A servo motor needs a front end that bolts it to the machine and holds the front shaft bearing. Take the mounting face as zero, rearward positive. The machine has a bore for a 40 j6 pilot, 2.5 mm high, and four M5 screws on a 63 mm circle. The motor's 55 mm square housing starts at 9 mm, with its corners cut back to 17 mm from both centre lines to clear the M5 heads, a 48 mm bore, M3 threads at (±14, ±23.6) and a 2 mm dowel at (9, -25.1). The bearing, 28 mm outside and 8 mm wide, starts at 9 mm. It carries 240 N across and must float along the shaft against a spring washer in the 2 mm ahead of it. The shaft is 11 mm thick there, and an 11 x 22 x 7 seal may be added later from the front. Winding parts begin at 19 mm. The joint must keep out dust. Yearly need: 4,000.

Pilot, bearing seat and spigot lie round one axis with hollows between them, so this is an A380 die casting, turned from both sides where it fits something.

The 28 mm seat runs from 7 to 17.5 mm and so holds both washer and bearing. Ahead of it a 2 mm web with a 12 mm hole parts it from the seal's seat, 22 mm across and 7.5 mm deep, which stays empty until a seal is wanted.

Behind the mounting face the casting is hollowed to a 3.5 mm floor, and six ribs tie the bearing's boss to the rim. The M3 heads lie in counterbores 3.4 mm deep, below the mounting face. The 48 mm spigot has a groove for a 1.5 mm O-ring. The dowel enters a 2.2 mm hole with play, because the spigot does the centring.

The model, in build123d:

```python
"""Front flange."""

from math import cos, radians, sin, tan
from build123d import *

FRAME = 55
CORNER_R = 4.5
FLANGE_L = 9
PILOT_D, PILOT_L = 40, 2.5
MOUNT_CIRCLE, MOUNT_D = 63, 5.8
STOCK = 0.6
DRAFT = 0.5
LEAD_IN = 0.5
SWING_R = 40                                         # clears the corners of a casting on the lathe
SMALL_SPIGOT = 48
SPIGOT_L = 4.5
SPIGOT_WALL = 2.5
SPIGOT_PLAY = 0.04
SEAL_GROOVE_AT = 1.3
SEAL_GROOVE_W = 2
SEAL_GROOVE_DEPTH = 1.25
CLEAR_D, SINK_D, SINK_L, DRILL_POINT = 3.4, 6, 3.4, 140
FLANGE_SCREWS = [(14 * i, 23.6 * j) for i, j in ((1, 1), (-1, 1), (-1, -1), (1, -1))]
FLANGE_CORES = [(24 * i, 14 * j) for i in (1, -1) for j in (1, -1)]
DOWEL_DEPTH = 3.5
SOCKET_D = 2.2
FRONT_DOWEL = (9, -25.1)
CAST_R = 0.8
RIB_BLEND = 0.5
FRONT_OD = 28
BEARING_W = 8
FRONT_BEARING_AT = 9
WAVE_GAP = 2
SEAL_SEAT_D, SEAL_SEAT_L, WEB_HOLE_D = 22, 7.5, 12   # an empty seat for the optional shaft seal, DIN 3760 11 x 22 x 7
FRONT_BOSS_D, FRONT_BOSS_L, FLANGE_FLOOR, FLANGE_RIB, FLANGE_RIBS = 33, FRONT_BEARING_AT + BEARING_W + LEAD_IN, 3.5, 2.4, 6


def polar(r, angle):
    return r * cos(radians(angle)), r * sin(radians(angle))


MOUNT_HOLES = [polar(MOUNT_CIRCLE / 2, 45 + 90 * k) for k in range(4)]


def half_section(outline):
    """Radius and height, to revolve about Z."""
    with BuildSketch(Plane.XZ) as sketch:
        Polygon(*outline, align=None)
    return sketch.sketch


def square(z, size=FRAME):
    with BuildSketch(Plane.XY.offset(z)) as sketch:
        RectangleRounded(size, size, CORNER_R)
    return sketch.sketch


def discs(z, d, spots=((0, 0),)):
    with BuildSketch(Plane.XY.offset(z)) as sketch:
        with Locations(*spots):
            Circle(d / 2)
    return sketch.sketch


def rounded_outline(corners):
    """A closed outline through (x, y, corner radius)."""
    with BuildSketch() as sketch:
        Polygon(*[c[:2] for c in corners], align=None)
        for x, y, radius in corners:
            if radius:
                fillet(sketch.vertices().sort_by_distance((x, y, 0))[0], radius)
    return sketch.sketch


def cone(d, foot, tip, draft=3, blend=0):
    """A cast boss or a core: d across at its foot, drafted and rounded toward its tip; blend is a fillet round the foot."""
    way, small = (1 if tip > foot else -1), d / 2 - abs(tip - foot) * tan(radians(draft))
    root = [(0, foot - 0.2 * way, 0), (d / 2 + 1.2 * blend, foot - 0.2 * way, 0), (d / 2 + 1.2 * blend, foot, 0)] if blend else [(0, foot, 0)]
    with BuildPart() as lump:
        revolve(Plane.XZ * rounded_outline([*root, (d / 2, foot, blend), (small, tip, min(CAST_R, small / 2)), (0, tip, 0)]), Axis.Z)
    return lump.part


def point_length(d):
    return d / 2 / tan(radians(DRILL_POINT / 2))


def dowel_socket():
    """Takes a dowel's free end with play: the spigot centres, the dowel only clocks."""
    r = SOCKET_D / 2
    with BuildPart() as hole:
        revolve(half_section([(0, 0), (r + 0.3, 0), (r, -0.3), (r, -DOWEL_DEPTH), (0, -DOWEL_DEPTH - point_length(SOCKET_D))]), Axis.Z)
    return hole.part


def on_rear(z, spots):
    return [Location((x, y, z)) for x, y in spots]


def on_front(z, spots):
    return [Location((x, y, z), (180, 0, 0)) for x, y in spots]


def spigot(d, shoulder, way):
    """From the shoulder to the chamfered end of a spigot with its O-ring groove; way is +1 toward the rear."""
    r, floor, groove_end = (d - SPIGOT_PLAY) / 2, d / 2 - SEAL_GROOVE_DEPTH, SEAL_GROOVE_AT + SEAL_GROOVE_W
    steps = [(SWING_R, 0), (r, 0), (r, SEAL_GROOVE_AT), (floor, SEAL_GROOVE_AT), (floor, groove_end), (r, groove_end), (r, SPIGOT_L - 0.4), (r - 0.4, SPIGOT_L)]
    return [(radius, shoulder + way * z) for radius, z in steps]


def mouth(d, z, way):
    """The lead-in of a bore that starts at z and runs that way."""
    return [(d / 2 + LEAD_IN, z), (d / 2, z + way * LEAD_IN)]


def flange_casting():
    rim, rear, front = SMALL_SPIGOT - 2 * SPIGOT_WALL + 0.9, FRONT_BOSS_L + STOCK, -PILOT_L - STOCK
    with BuildPart() as hollow:
        add(cone(rim, rear, FLANGE_FLOOR))
        add(cone(FRONT_BOSS_D + 1, FLANGE_FLOOR, rear, blend=CAST_R), mode=Mode.SUBTRACT)
        with BuildSketch(Plane.XY.offset(FLANGE_FLOOR)):
            with PolarLocations((FRONT_BOSS_D + rim) / 4, FLANGE_RIBS):
                Rectangle(8, FLANGE_RIB)
        extrude(amount=FLANGE_L - FLANGE_FLOOR - 1, taper=3, mode=Mode.SUBTRACT)
        fillet(hollow.edges(Select.NEW), RIB_BLEND)
    with BuildPart() as casting:
        extrude(square(FLANGE_L + STOCK), -FLANGE_L - 2 * STOCK, taper=2 * DRAFT)
        add(cone(PILOT_D + 2 * STOCK, -STOCK, front, blend=STOCK))
        add(cone(SMALL_SPIGOT + 2 * STOCK, FLANGE_L + STOCK, FLANGE_L + SPIGOT_L + STOCK, blend=STOCK))
        add(cone(FRONT_BOSS_D + 1, FLANGE_FLOOR, rear))
        add(hollow.part, mode=Mode.SUBTRACT)
        add(cone(FRONT_OD - STOCK, rear, FRONT_BEARING_AT - WAVE_GAP + STOCK), mode=Mode.SUBTRACT)
        add(cone(SEAL_SEAT_D - STOCK, front, front + SEAL_SEAT_L), mode=Mode.SUBTRACT)
        extrude(discs(-STOCK, MOUNT_D - STOCK, MOUNT_HOLES), FLANGE_L + 2 * STOCK, taper=2.5, mode=Mode.SUBTRACT)
        with Locations(*FLANGE_SCREWS):
            add(cone(SINK_D - STOCK, -STOCK, SINK_L - 0.3), mode=Mode.SUBTRACT)
        with Locations(*FLANGE_CORES):
            add(cone(3.2, FLANGE_L + STOCK, FLANGE_FLOOR), mode=Mode.SUBTRACT)
    return casting.part


wave_seat, seal_floor = FRONT_BEARING_AT - WAVE_GAP, SEAL_SEAT_L - PILOT_L
outline = [
    *mouth(SEAL_SEAT_D, -PILOT_L, 1)[::-1], (PILOT_D / 2 - 0.4, -PILOT_L), (PILOT_D / 2, 0.4 - PILOT_L), (PILOT_D / 2, 0), (SWING_R, 0),
    *spigot(SMALL_SPIGOT, FLANGE_L, 1), (FRONT_BOSS_D / 2 + 2, FLANGE_L + SPIGOT_L), (FRONT_BOSS_D / 2 + 2, FRONT_BOSS_L),
    *mouth(FRONT_OD, FRONT_BOSS_L, -1), (FRONT_OD / 2, wave_seat), (WEB_HOLE_D / 2, wave_seat), (WEB_HOLE_D / 2, seal_floor), (SEAL_SEAT_D / 2, seal_floor),
]
with BuildPart() as flange:
    add(flange_casting())
    revolve(half_section(outline), Axis.Z, mode=Mode.INTERSECT)
    extrude(discs(0, MOUNT_D, MOUNT_HOLES), FLANGE_L, mode=Mode.SUBTRACT)
    with Locations(*on_front(0, FLANGE_SCREWS)):
        CounterBoreHole(CLEAR_D / 2, SINK_D / 2, SINK_L)
    with Locations(*on_rear(FLANGE_L, [FRONT_DOWEL])):
        add(dowel_socket(), mode=Mode.SUBTRACT)

result = flange.part
```
